When a catapult carriage is pulled, its nose wants to lift. Two small wheels running under the track hold it down, and this part hangs one of them from the carriage deck.

Take the deck's underside and the rail's centreline as datums. The track's edge is 38 mm out; its underside is 11 mm below the deck. The wheel is a 626 bearing (6 × 19 × 6). Its axis belongs 20.6 mm below the deck and its middle 34.5 mm out, on an M6 screw with a 2.5 mm spacer behind the wheel. The deck has two 4.5 mm holes, 46 mm out and 10 mm apart along the rail. At the peak of the shot the wheel pulls down with about 300 N. Rain and grit are normal. 400 a year, left and right alike.

Holding one wheel at a fixed depth needs only a small solid block. I saw it from 6061-T6 bar, 12 × 20 × 26.5 mm, then drill and tap it.

Its inner face stands 40 mm out. That leaves 2 mm to the track's edge and puts the wheel, behind its spacer, at 34.5 mm. The M6 thread runs through the full 12 mm. Two blind M4 threads from above take the deck screws and end clear of the axle hole.

The wheel hangs to one side of these screws, so the block pries on its outer edge: 300 N × 17.5 / 6 = 875 N, or about 440 N per M4 screw. That is under a tenth of the proof load in A4-80. The block is symmetric front to back, so one piece serves both sides when turned round.

The part in CadQuery (millimetres):

```python
"""Wheel block. x is the distance out from the rail's centreline, y runs along the rail, and the deck's underside is at z = 48."""

import cadquery as cq

TRACK_LOW = 37
DECK_Z = 48
WHEEL = (6, 19, 6)
WHEEL_BLOCK_X = (40, 52)
WHEEL_BLOCK_LOW = 21.5
CROSS_BAR = 20
PITCH = {2: 0.4, 2.5: 0.45, 3: 0.5, 4: 0.7, 5: 0.8, 6: 1.0, 8: 1.25, 10: 1.5, 16: 2.0, 9.73: 0.907}

WHEEL_BLOCK_SCREWS = [(sum(WHEEL_BLOCK_X) / 2, y) for y in (5, -5)]

# a blind tapped hole has its core drilled three pitches deeper
result = (
    cq.Workplane("XY", origin=(WHEEL_BLOCK_X[0], 0, WHEEL_BLOCK_LOW))
    .box(WHEEL_BLOCK_X[1] - WHEEL_BLOCK_X[0], CROSS_BAR, DECK_Z - WHEEL_BLOCK_LOW, centered=(False, True, False))
    .faces("<X").workplane(origin=(WHEEL_BLOCK_X[0], 0, TRACK_LOW - 0.1 - WHEEL[1] / 2))
    .hole(WHEEL[0])
    .faces(">Z").workplane(origin=(0, 0, DECK_Z))
    .pushPoints(WHEEL_BLOCK_SCREWS).hole(4, 12)
    .faces(">Z").workplane(origin=(0, 0, DECK_Z))
    .pushPoints(WHEEL_BLOCK_SCREWS).hole(round(4 - PITCH[4], 1), 12 + 3 * PITCH[4])
)
```
